This swinging arm carries the left drive wheel of a robot vacuum, with its motor and gears. Measure along the arm from the pivot axis, and outward from the motor's mounting face.

- Motor on the pivot axis, shaft outward and body inward of the face: can 24.4 × 30.8 mm, 6.4 mm pilot, two M3 screws 17 mm apart. It gets warm.
- Gear pins, 2 mm, at 13.5 and 30.9 mm; wheel axis at 51.9 mm. The gears' tip radii are 10.9, 14.2 and 17.3 mm, and they lie within 10.4 mm of the face.
- Wheel bearing: 10 × 19 × 5 mm. The tyre, radius 33.5 mm, runs 0.8 to 17.8 mm inward of the face. Between radii of 6.4 and 23.8 mm the wheel is hollow, free to 6.6 mm inward.
- Inner pivot seat: a 27.5 mm bore, 19 to 21 mm inward. The outer pivot is on a separate lid.
- A 14 N spring pulls level to the rear, hooked 29.3 mm above and 8.4 mm ahead of the pivot.
- The pivot axis is 40 mm above the floor, and the wheel trails 51.5 mm behind it, measured level. Swing from there 2° up, 32° down; 8 N on the tyre, 0.4 N m at the wheel.

Gear centres must hold beside a warm motor, so the arm is moulded in nylon with 30% glass. One moulding is gear case, motor sleeve and spring horn, which keeps motor, pins and bearing in line.

The case lies outside the tyre and is 10.7 mm deep. Its plan tapers from a radius of 14 mm at the pivot to 20 mm at the wheel; with 1.7 mm walls, the largest gear has about 1 mm round it.

The sleeve surrounds the motor and is also the inner pivot: 27.1 mm across in the 27.5 mm seat. It is 22 mm long, so it passes right through.

The horn is 7 mm wide and 3 mm thick. Where it leaves the case it bends under 14 × 16.5 = 231 N mm, or 231 / 24.5 = 9 MPa. At the tyre the spring gives 14 × 29.3 / 51.5 = 8 N.

The bearing goes in from the gears' side against a 1 mm lip.

CAD program (OpenSCAD, mm):

```openscad
// Left arm.

$fn = 96;
EPS = 0.01;

LEFT = -1;
RIGHT = 1;
SIDES = [LEFT, RIGHT];

WALL = 1.8;
DEEP_DRAFT = 0.6;
SEAT_DRAFT = 0.5;
SMALL_BOSS = 4.4;  // thread-forming 2.2
SMALL_PILOT = 1.75;
LEAD_IN = 0.3;
FIRST = [0.5, 12, 42];
SECOND = [0.6, 12, 46];
THIRD = [0.7, 12, 48];
PIN_BORE = 1.98;
PIN_Z = 0.9;
GEARS_Z = 2.3;
CASE_H = 10.7;
BEARING_D = 19;
BEARING_Z = -4.6;
BEARING_LIP = 1;

function centres(stage) = stage[0] * (stage[1] + stage[2]) / 2;
function polar(r, angle) = [r * cos(angle), r * sin(angle)];

TYRE_R = 33.5;
ARM_Y = 112.3;
PIVOT_Z = 40;
ARM_SWING = 32;
ARM_AXES = [centres(FIRST), centres(FIRST) + centres(SECOND)];
ARM_L = ARM_AXES[1] + centres(THIRD);
ARM_DIP = asin((PIVOT_Z - TYRE_R) / ARM_L);
ARM_ENDS = [14, 20];
ARM_SCREWS = [[20, -14], [20, 14], [ARM_L + 20.6, 0]];
SLEEVE_R = 13.6;
SLEEVE_L = 22;
HORN_L = 30.5;
HORN_W = 7;
HORN_T = 3;
WELL = [-67.6, 37.5, 91.3, 128.9];

TIP = polar(HORN_L, 90 + ARM_SWING / 2 + ARM_DIP);

module at(points) {
    for (p = points) translate(p) children();
}

module turn(profile) {
    rotate_extrude() polygon(profile);
}

module holes(points, d, z0, z1) {
    at(points) translate([0, 0, z0]) cylinder(h = z1 - z0, d = d);
}

// Holes with a lead-in at the mouth.
module bores(points, d, mouth, end, draft = 0) {
    less = (mouth - end) * tan(draft);
    at(points) turn([
        [0, end], [d / 2 - less, end], [d / 2, mouth - LEAD_IN],
        [d / 2 + LEAD_IN, mouth], [d / 2 + LEAD_IN, mouth + EPS], [0, mouth + EPS]
    ]);
}

// Round posts, d across at the top.
module posts(points, d, root, top) {
    at(points) translate([0, 0, root])
        cylinder(h = top - root, r1 = d / 2 + (top - root) * tan(DEEP_DRAFT), r2 = d / 2);
}

// Upright cone with radius r at the case's rim, narrowing downward.
module drafted_disc(r, z0, z1) {
    translate([0, 0, z0])
        cylinder(h = z1 - z0,
                 r1 = r - (CASE_H - z0) * tan(DEEP_DRAFT),
                 r2 = r - (CASE_H - z1) * tan(DEEP_DRAFT));
}

module arm_plan(z0, z1, inset = 0) {
    hull() {
        drafted_disc(ARM_ENDS[0] - inset, z0, z1);
        translate([ARM_L, 0]) drafted_disc(ARM_ENDS[1] - inset, z0, z1);
    }
}

module horn() {
    translate([0, 0, CASE_H - HORN_T])
        linear_extrude(HORN_T)
            hull() at([[0, 0], TIP]) circle(d = HORN_W);
}

module case() {
    difference() {
        union() {
            arm_plan(0, CASE_H);
            translate(ARM_SCREWS[2]) drafted_disc((SMALL_BOSS + 0.4) / 2, 0, CASE_H);
            horn();
        }
        holes([TIP], 2.5, -EPS, CASE_H + EPS);
        arm_plan(WALL, CASE_H + EPS, 1.7);
    }
}

module sleeve() {
    turn([
        [12.3, 0], [12.55, -SLEEVE_L], [SLEEVE_R - 0.05, -SLEEVE_L],
        [SLEEVE_R + 0.18, 0], [SLEEVE_R + 0.18, 1], [12.3, 1]
    ]);
}

module sleeve_ribs() {
    size = [15.2 - 12.9, 2];
    height = 0.5 - (WELL[2] + WALL + 0.5 - ARM_Y);
    less = 2 * height * tan(DEEP_DRAFT);
    for (side = SIDES)
        rotate(side * 52)
            translate([(12.9 + 15.2) / 2, 0, 0.5])
                mirror([0, 0, 1])
                    linear_extrude(height, scale = [1 - less / size[0], 1 - less / size[1]])
                        square(size, center = true);
}

// Seat of a 6800, which goes in from the gears' side, against a lip.
module bearing_boss() {
    turn([[0, 0.5], [11.5, 0.5], [11.4, BEARING_Z - BEARING_LIP], [0, BEARING_Z - BEARING_LIP]]);
}

// A thrust ring round each gear pin, from the wall to the gear's face.
module pin_seats(points, wall, face) {
    at(points) turn([[0, wall - EPS], [2.3, wall - EPS], [2.3, wall], [2.2, face], [0, face]]);
}

// Gear case, motor sleeve and spring horn in one. Drawn from the pivot along x,
// with z outward from the motor's face; in the robot, x runs to the rear and
// 7.2 degrees down.
module left_arm() {
    pins = [for (x = ARM_AXES) [x, 0]];
    bearing = [[ARM_L, 0]];
    pin_face = GEARS_Z - 0.15;

    difference() {
        union() {
            case();
            sleeve();
            sleeve_ribs();
            posts(ARM_SCREWS, SMALL_BOSS, 1, CASE_H);
            at(bearing) bearing_boss();
            pin_seats(pins, WALL, pin_face);
        }
        bores(ARM_SCREWS, SMALL_PILOT, CASE_H, WALL, SEAT_DRAFT);
        bores(bearing, BEARING_D + 0.02, WALL, BEARING_Z, SEAT_DRAFT);
        holes(bearing, 16.6, BEARING_Z - BEARING_LIP - EPS, 0);
        holes(pins, PIN_BORE, PIN_Z, pin_face + EPS);
        holes([[0, 0]], 6.6, -1, GEARS_Z);
        holes([for (side = SIDES) [0, side * 17 / 2]], 3.3, -1, GEARS_Z);
    }
}

left_arm();
```
